- Output wheel of the tilt drive in a camera head. It moves through about 75° only, slowly and greased.
- Worm: hardened steel, one right-handed start, module 0.7, 20° pressure angle, pitch diameter 9 mm, thread 14 mm long. Its axis is 22 mm from the wheel's and square to it.
- Shaft: 10.06 mm knurled seat beside a 12.6 mm collar. The wheel is pressed on up to the collar; a sleeve 12.3 mm across then clamps its other face.
- Room: 20.8 mm radius in the housing.
- Load: 1.43 N m, in either direction, held for hours.
- The wheel's share of backlash is 0.05 mm at the teeth.
- Wanted: 20,000 a year.

The centre distance sets the tooth count: (2 × 22 − 9) / 0.7 = 50. The tip diameter is then 36.4 mm, which leaves 2.6 mm to the housing.

The load at the teeth is 1,430 / 17.5 = 82 N. The teeth are plain helical, at the worm's 4.4° lead angle, and have no throat. They can be hobbed straight across, and the wheel needs no exact position along its shaft. The cost is a small contact patch at first. If half the 6 mm width works, the root stress is 82 / (3 × 0.7 × 0.41) = 95 MPa. That is too much for acetal, which yields near 65 MPa, but not for phosphor bronze, which also beds in on hardened steel.

The blank is a flat disc with no hub, since collar and sleeve support both faces. A 0.4 mm chamfer in the bore leads it onto the knurl.

CAD program (build123d, mm):

```python
"""Tilt wheel."""

import math
from build123d import *

TILT_MODULE = 0.7
TILT_TEETH = 50
PRESSURE_ANGLE = 20
WHEEL_W = 6
WHEEL_BACKLASH = 0.05
WORM_PITCH_D = 9
SHAFT_D = 10


def tan(degrees):
    return math.tan(math.radians(degrees))


def polar(radius, degrees):
    return radius * math.cos(math.radians(degrees)), radius * math.sin(math.radians(degrees))


def turned(*outline):
    """The solid of revolution about z of an outline of (radius, z)."""
    with BuildPart() as round_part:
        with BuildSketch(Plane.XZ):
            Polygon(*outline, align=None)
        revolve(axis=Axis.Z)
    return round_part.part


def lead_angle(module):
    return math.degrees(math.atan(module / WORM_PITCH_D))


def tooth_gaps(module, teeth):
    """The right-handed involute gaps of a wheel about z, with a tooth on +x in its middle plane."""
    pitch_r = module * teeth / 2
    base_r, root_r, out_r = pitch_r * math.cos(math.radians(PRESSURE_ANGLE)), pitch_r - 1.25 * module, pitch_r + 1.3 * module
    involute = lambda r: math.degrees(math.tan(a := math.acos(min(base_r / r, 1))) - a)
    half = lambda r: 90 / teeth + math.degrees(WHEEL_BACKLASH / 2 / pitch_r) + involute(r) - involute(pitch_r)
    length = WHEEL_W + 1
    twist = math.degrees(length * tan(lead_angle(module)) / pitch_r)
    with BuildSketch(Plane.XY.offset(-length / 2).rotated((0, 0, 180 / teeth - twist / 2))) as gap:
        with BuildLine():
            flanks = [ThreePointArc(*[polar(r, side * half(r)) for r in (root_r, pitch_r, out_r)]) for side in (-1, 1)]
            Line(flanks[0] @ 0, flanks[1] @ 0)
            Line(flanks[0] @ 1, flanks[1] @ 1)
        make_face()
    one = Solid.extrude_linear_with_rotation(gap.sketch.face(), (0, 0, 0), (0, 0, length), twist)
    return [one.rotate(Axis.Z, 360 * k / teeth) for k in range(teeth)]


module = TILT_MODULE
teeth = TILT_TEETH
bore_d = SHAFT_D

tip, half, bore = module * (teeth + 2) / 2, WHEEL_W / 2, bore_d / 2
with BuildPart() as wheel:
    add(turned((bore, -half), (tip, -half), (tip, half), (bore + 0.4, half), (bore, half - 0.4)))
    add(tooth_gaps(module, teeth), mode=Mode.SUBTRACT)

result = wheel.part
```
